- The upright that joins a service robot's base to its shoulders, and the duct for its cables.
- Datum: centre of the bottom face. The top face is 1,034 mm higher.
- Plates at both ends have four 9 mm holes at x ±50, y ±30 mm.
- It passes through an opening of 164 × 120 mm that cooling air also uses.
- Bars for the covers bolt on with M4 at x ±30: at the front 292, 692, 862 and 952 mm up, at the back 262, 722, 892 and 1,022.
- Cables enter 42 mm up from front and back, through 24 mm grommets.
- Load: 31 kg centred just above the top, braked at 1.8 m/s², plus 57 N m fore and aft from outstretched arms.
- 50 a year.

A straight member with one section, hollow for cables and bolted at both ends, suits an extrusion. In 6063-T6 the section is 120 × 80 mm with 4 mm walls, which leaves about 20 mm of air way all round in the opening.

Four screw ports run the full length in thickened corners, at ±50 and ±30 mm. Each is drawn at the M8 tapping size, so the ends only need sawing and tapping, 21 mm deep. No welded flanges are needed.

Strength is no issue. The foot sees 57 + 31 × 1.8 × 1.07 = 117 N m. Even with both cable holes taken out of the walls that work hardest, that is under 4 MPa. Stiffness matters more to the hands: the arms' moment moves the top by about 0.2 mm.

The 4 mm wall also takes the M4 threads directly, with more than five turns each.

The part in CadQuery (millimetres):

```python
"""Spine. Heights count from the floor: the bottom face lies at z = 208, the top face at 1242. The front is toward -y."""

import cadquery as cq

TAP_DRILL = {2: 1.6, 2.5: 2.05, 3: 2.5, 4: 3.3, 5: 4.2, 6: 5, 8: 6.8, 10: 8.5, 12: 11}
BOTH = (1, -1)  # the robot's left (+x), then its right
SHOULDER_Z = 1303
COLUMN_POSTS, TORSO_POSTS = {-1: (500, 900), 1: (470, 930)}, {-1: (1070, 1160), 1: (1100, 1230)}  # heights of the front and rear ones
DECK_T = 8
DECK_Z = 188
DECK_TOP = DECK_Z + DECK_T
LOOM_WAY = 24
FOOT_T = 12
SPINE, SPINE_WALL, SPINE_PORTS, LOOM_Z = (120, 80), 4, (50, 30), 250
FRAME = (300, 98)
FRAME_T = 12
FRAME_Z = (SHOULDER_Z - FRAME[1] / 2, SHOULDER_Z + FRAME[1] / 2)
SPINE_Z = (DECK_TOP + FOOT_T, FRAME_Z[0] - FRAME_T)
BAR_SCREW = 30


def corners_of(x, y):
    return [(i * x, j * y) for i in BOTH for j in BOTH]


def boss_places(posts, side, x):
    return [(i * x, z) for z in posts[side] for i in BOTH]


length = SPINE_Z[1] - SPINE_Z[0]
base = cq.Workplane("XY", origin=(0, 0, SPINE_Z[0]))

corner_ribs = (
    base.pushPoints(corners_of(SPINE_PORTS[0] + 7.5, SPINE_PORTS[1] + 7.5))
    .rect(30, 30)
    .extrude(length)
    .edges("|Z")
    .fillet(7.5)
)
void = (
    base.rect(SPINE[0] - 2 * SPINE_WALL, SPINE[1] - 2 * SPINE_WALL)
    .extrude(length)
    .cut(corner_ribs)
)
ports = base.pushPoints(corners_of(*SPINE_PORTS)).circle(TAP_DRILL[8] / 2).extrude(length)

spine = base.rect(*SPINE).extrude(length).edges("|Z").fillet(8).cut(void).cut(ports)

# M8 threads in both ends
for z, way in zip(SPINE_Z, BOTH):
    threads = (
        cq.Workplane("XY", origin=(0, 0, z))
        .pushPoints(corners_of(*SPINE_PORTS))
        .circle(8 / 2)
        .extrude(way * 21)
    )
    spine = spine.cut(threads)

# M4 threads and the loom's way through the front and rear walls
for j in BOTH:
    wall = cq.Workplane("XZ", origin=(0, j * SPINE[1] / 2, 0))
    places = [p for posts in (COLUMN_POSTS, TORSO_POSTS) for p in boss_places(posts, j, BAR_SCREW)]
    screws = wall.pushPoints(places).circle(4 / 2).extrude(j * SPINE_WALL)
    loom = wall.center(0, LOOM_Z).circle(LOOM_WAY / 2).extrude(j * SPINE_WALL)
    spine = spine.cut(screws).cut(loom)

result = spine
```
